We need the see-through lid of a bench centrifuge, 20,000 a year. Datum: bench plane on the spindle axis, y rearward.

- Hinge: two 2 mm pins at y = 70.5, z = 58. Lugs leave |x| = 12 to 29 free on each side. It opens 92° and rests on a flat at z = 54.5, y = 66 to 75.
- Shut, it overlaps a case wall (front y = -93.2 at z = 34, -86.5 at z = 54.5) and meets a wavy ledge: z = 39.5 in front, 35 at y = -45, 54.6 at y = 60.
- A sprung catch, 9.4 wide, in a 20.6 wide opening at front centre: its underside starts at y = -91.8, z = 42.5 and falls 20° inward. Hold it by 0.85.
- The rim pushes down a switch lever at x = -26.5.
- Spinning ware fills radius 52 to z = 80, 47 to z = 89, 36 to z = 95, 30 to z = 98.

It must stop a 3.5 g tube at 21 m/s and bear ethanol wipes.

The thrown tube carries 0.8 J, so I take polycarbonate for its toughness and clarity, injection moulded in a polished tool. The wall is 2 mm. The flat back is 3.2 mm thick near the hinge and thins upward.

A bite of 0.85 mm can't depend on a hinge 160 mm away. Two pads at x = ±14 therefore ride on the case wall beside the catch, with 0.05 mm play, and set the bite there. The lip is 13 mm wide, has a sloping lead-in below, and its top follows the catch's 20° with 0.25 mm play. With the groove above it the lip makes an undercut of 1 mm, too much to strip off the core in polycarbonate, so the tool needs a lifter there.

Each knuckle is 16.4 mm long, which leaves 0.3 mm at each end. Its 2.2 mm bore is made of two slots open downward and one open upward, so it needs no side core. Heels behind the knuckles land on the flat at 92°, and gussets 3.6 mm wide tie them to the lid's back.

CAD program (FreeCAD, mm):

```python
"""Lid."""

import FreeCAD as App
import Part
from FreeCAD import Vector
from math import atan2, cos, radians, sin, tan

EGG = [(0.52, 0.062), (0.725, 0.14), (0.885, 0.245), (1, 0.48), (0.95, 0.66), (0.77, 0.825), (0.49, 0.94)]
BAND, BAND_STEP = (0.485, 0.053), 1.2  # the raised band up the front
DECK_Z = 54.5
BACK_Y = 66
DECK_ROWS = ((34, 67.3, -93.2, 88), (DECK_Z, 63.5, -86.5, 84))
LEDGE_Z = 39.5
LEDGE = [(-84, LEDGE_Z), (-66, 37.2), (-45, 35), (-23, 38.2), (-4, 43.8), (20, 50.2), (41, 53), (60, 54.6), (80, 55.2)]
PORCH_Y = 75.2
PIN_D = 2
PIN_Y = 70.5
PIN_Z = 58
KNUCKLE_R = 3
KNUCKLE_X = (12.3, 28.7)
TONGUE_Z = 52
CATCH_Y = -91.8
CATCH_Z = 42.5
CATCH_SLOPE, CATCH_BITE, CATCH_PLAY = tan(radians(20)), 0.85, 0.25  # slope and play let the catch swing out
LID_WALL, LID_OPEN = 2, 92
LID_ROWS = ((33, 70.2, -95.7, 91), (44, 69.2, -92.9, 89.5), (55, 67.3, -89, 87), (66, 64.3, -83.5, 82.5), (77, 59.5, -75.5, 75.5),
            (88, 52.5, -65, 66), (98, 43, -52.5, 53.5), (105.5, 32, -39, 39.5), (110.5, 21, -25.5, 26), (113.2, 10.5, -12.5, 13), (114, 1.5, -2, 2))
LID_BACK_LEAN, LID_BACK_WALL = 8, 3.2
HEEL_L, GUSSET_W = PORCH_Y - PIN_Y, 3.6  # the open lid's stop
LIP_W, LIP_Y, GUIDE_X = 13, CATCH_Y + CATCH_BITE, 14


def egg(z, half, front, tail, step=BAND_STEP):
    """The case's plan at one height, with the band standing out of its front."""
    length, step = tail - front, step * half / 70
    side = [(u * half, front + v * length) for u, v in EGG]
    x, y = BAND[0] * half + step / 2, front + BAND[1] * length - step
    points = [Vector(u, v, z) for u, v in side + [(0, tail)] + [(-u, v) for u, v in side[::-1]]]
    spline = Part.BSplineCurve()
    spline.interpolate(points)
    right, left = Vector(x, y, z), Vector(-x, y, z)
    return Part.Wire([
        spline.toShape(),
        Part.makeLine(points[-1], left),
        Part.Arc(left, Vector(0, front, z), right).toShape(),
        Part.makeLine(right, points[0]),
    ])


def tapered(rows, inset, z0, z1, step=BAND_STEP):
    """The straight-sided body through two rows, from z0 to z1."""
    low, high = rows
    ends = [[a + (b - a) * (z - low[0]) / (high[0] - low[0]) for a, b in zip(low, high)] for z in (z0, z1)]
    return Part.makeLoft([egg(z, half - inset, front + inset, tail - inset, step) for z, half, front, tail in ends], True, True)


def across(points, width, x=0):
    """A (y, z) outline drawn out along x."""
    outline = [Vector(x - width / 2, y, z) for y, z in points]
    return Part.Face(Part.makePolygon(outline + outline[:1])).extrude(Vector(width, 0, 0))


def above_ledge(lift):
    """All that lies over the wavy seam of housing and lid."""
    seam = [Vector(-90, y, z + lift) for y, z in LEDGE]
    spline = Part.BSplineCurve()
    spline.interpolate(Points=seam, InitialTangent=Vector(0, 1, 0), FinalTangent=Vector(0, 1, 0))
    rest = Part.makePolygon([seam[-1], Vector(-90, seam[-1].y, 130), Vector(-90, -120, 130), Vector(-90, -120, seam[0].z), seam[0]])
    return Part.Face(Part.Wire([spline.toShape()] + rest.Edges)).extrude(Vector(180, 0, 0))


def dome_form(inset=0):
    """The lid's outside, cut flat at the back; with an inset, the room under it. The back wall thickens toward the hinge."""
    plans = []
    for k, (z, half, front, tail) in enumerate(LID_ROWS):
        below, above = LID_ROWS[max(k - 1, 0)], LID_ROWS[min(k + 1, len(LID_ROWS) - 1)]
        lean = atan2(below[1] - above[1], above[0] - below[0])
        side = inset * cos(lean)
        plans.append(egg(z - inset * sin(lean), half - side, front + side, tail - side))
    dome = Part.makeLoft(plans, True, False, False, 8)

    back_y, slope = BACK_Y - inset * LID_BACK_WALL / LID_WALL, tan(radians(LID_BACK_LEAN - inset))
    keep = across([(-120, 20), (back_y - (20 - DECK_Z) * slope, 20), (back_y - (130 - DECK_Z) * slope, 130), (-120, 130)], 180)
    dome = dome.common(keep).Solids[0]
    back = max([f for f in dome.Faces if isinstance(f.Surface, Part.Plane)], key=lambda f: f.CenterOfMass.y)
    return dome.makeFillet(5 - inset, [max(back.Edges, key=lambda e: e.CenterOfMass.z)])


def pin_slots(way):
    """Two slots from below (-1) and one from above (1) make each knuckle's bore."""
    x0, x1 = KNUCKLE_X
    third, r = (x1 - x0) / 3, PIN_D / 2 + 0.1
    slots = []
    for k in (1,) if way > 0 else (0, 2):
        x = x0 + k * third
        start, end = Vector(x, PIN_Y - r, PIN_Z), Vector(x, PIN_Y + r, PIN_Z)
        sides = Part.makePolygon([start, Vector(x, PIN_Y - r - 0.1, PIN_Z + way * 5), Vector(x, PIN_Y + r + 0.1, PIN_Z + way * 5), end])
        arc = Part.Arc(end, Vector(x, PIN_Y, PIN_Z - way * r), start).toShape()
        slots.append(Part.Face(Part.Wire(sides.Edges + [arc])).extrude(Vector(third, 0, 0)))
    return slots + [slot.mirror(Vector(0, 0, 0), Vector(1, 0, 0)) for slot in slots]


def catch_groove():
    """The room over the lid's lip."""
    y, lip = CATCH_Y - 0.15, lambda y: (y, CATCH_Z - CATCH_PLAY - (y - CATCH_Y) * CATCH_SLOPE)
    return across([lip(y), lip(y + 3), (y + 3, CATCH_Z + 3.4), (y + 0.4, CATCH_Z + 1.2)], LIP_W)


def lid_guides():
    """Two pads ride on the housing's wall beside the catch and set its bite. The lid may be up to 0.7 short, never long: the dome gives 1 mm to 4 N"""
    right, left = [across([(-95, LEDGE_Z), (-88, LEDGE_Z), (-87.6, TONGUE_Z), (-95, TONGUE_Z)], 2, s * GUIDE_X) for s in (1, -1)]
    pads = right.fuse(left).common(dome_form(LID_WALL / 2))
    return pads.cut(tapered(DECK_ROWS, -0.05, 30, 60, 0.3))


x0, x1 = KNUCKLE_X
heel = lambda up: (PIN_Y + PIN_Z - DECK_Z - up * tan(radians(LID_OPEN - 90)), PIN_Z + up)  # lands on the porch and stops the open lid

lid = dome_form().cut(dome_form(LID_WALL))
lid = lid.fuse(lid_guides())
lid = lid.fuse(across([(CATCH_Y - 0.7, LEDGE_Z), (LIP_Y, CATCH_Z - 0.8), (LIP_Y, CATCH_Z), (CATCH_Y - 0.7, CATCH_Z)], LIP_W))  # the lip and its lead-in
lid = lid.common(above_ledge(0.1))

knuckles = []
for x in (x0, -x1):
    centre = Vector(x, PIN_Y, PIN_Z)
    barrel = Part.makeCylinder(KNUCKLE_R, x1 - x0, centre, Vector(1, 0, 0))
    barrel.rotate(centre, Vector(1, 0, 0), 90)  # keeps the seam line inside the arm
    arm = across([(BACK_Y - 1.2, PIN_Z - 2.7), (PIN_Y, PIN_Z - 2.7), heel(1), heel(HEEL_L), (PIN_Y + 1.6, PIN_Z + HEEL_L),
                  (PIN_Y + 1.3, PIN_Z + 1), (BACK_Y - 1.2, PIN_Z + 1)], x1 - x0, x + (x1 - x0) / 2)
    knuckles += [barrel, arm]
gusset = [(BACK_Y - 2, PIN_Z), (PIN_Y + 2, PIN_Z), (PIN_Y + 2, PIN_Z + HEEL_L), (BACK_Y - 2, PIN_Z + HEEL_L + 2)]
knuckles += [across(gusset, GUSSET_W, s * x) for s in (1, -1) for x in (x0 + GUSSET_W / 2, x1 - GUSSET_W / 2)]
lid = lid.fuse(knuckles[0].multiFuse(knuckles[1:]).removeSplitter())

lid = lid.cut(pin_slots(-1) + pin_slots(1) + [catch_groove()])

result = lid
Part.show(result)
```
